At the top of an exhibit figure's head a 2 mm stainless wire rope turns over and runs down to the hand. Seen from the pulley's axis, it comes up from a point 35 mm behind and 101 mm below, and leaves for one 27 mm in front, 260 mm below and about 10 mm to the side. The pulley turns on a fixed 10 mm pin in two flanged plain bushes, 12 mm outside and 7 mm long with 1 mm flanges, inside a fork slot 24.4 mm wide and 77 mm long. The wire pulls with roughly 25 N, or an estimated 400 N if somebody hangs on the hand. Make four a year.

The two runs of wire lie 62 mm apart, so the wire's middle should run at a radius near 30 mm. I choose 29 mm: the wire then arrives within 4 degrees of plumb and leaves nearly plumb. The groove's floor is 56 mm across, 28 times the wire's diameter, which is gentle on a wire that bends at every stroke.

The groove has a 2 mm radius at its floor and flares by 22.5 degrees on each side, while the wire leaves only 2 degrees aslant. The rim is 64 mm across and stands 2 mm above the wire.

The width is 22 mm. With two 1 mm flanges that leaves 0.4 mm in the fork. A bush sits at each end of a 12 mm H7 bore. If the wire pulls with 400 N on both sides, the bushes carry 800 N on 2 × 10 × 7 mm², or 5.7 MPa.

Aluminium 6061 is turned from bar, groove and bore in one chucking so that they run true.

The part in CadQuery (millimetres):

```python
"""Top pulley."""

import math
import cadquery as cq

LEAD_IN = 0.5
WIRE_D = 2
FLARE = 22.5
BUSH_D = 12
TOP_PULLEY_D = 64
TOP_PULLEY_W = 22
TOP_WIRE_R = 29


def grooved(z, radius, width, flare=FLARE):
    """A flared groove, its round floor struck from a centre at that radius; the width is twice the floor's own radius."""
    c, s = math.cos(math.radians(flare)), math.sin(math.radians(flare))
    foot_x, foot_z = radius - width / 2 * s, width / 2 * c
    lip_x, lip_z = foot_x + 10 * c, foot_z + 10 * s
    return (
        cq.Workplane("XZ")
        .moveTo(foot_x, z - foot_z)
        .threePointArc((radius - width / 2, z), (foot_x, z + foot_z))
        .lineTo(lip_x, z + lip_z)
        .lineTo(lip_x, z - lip_z)
        .close()
        .revolve(360, (0, 0, 0), (0, 1, 0))
    )


def make_top_pulley():
    pulley = (
        cq.Workplane("XY")
        .circle(TOP_PULLEY_D / 2)
        .extrude(TOP_PULLEY_W / 2, both=True)
        .edges("%CIRCLE")
        .chamfer(1)
        .cut(grooved(0, TOP_WIRE_R + WIRE_D / 2, 2 * WIRE_D))
    )
    # An H7 seat with its lead-in.
    return (
        pulley.faces(">Z")
        .workplane(origin=(0, 0, 0))
        .hole(BUSH_D)
        .faces("<Z or >Z")
        .edges(cq.selectors.RadiusNthSelector(0))
        .chamfer(LEAD_IN)
    )


result = make_top_pulley()
```
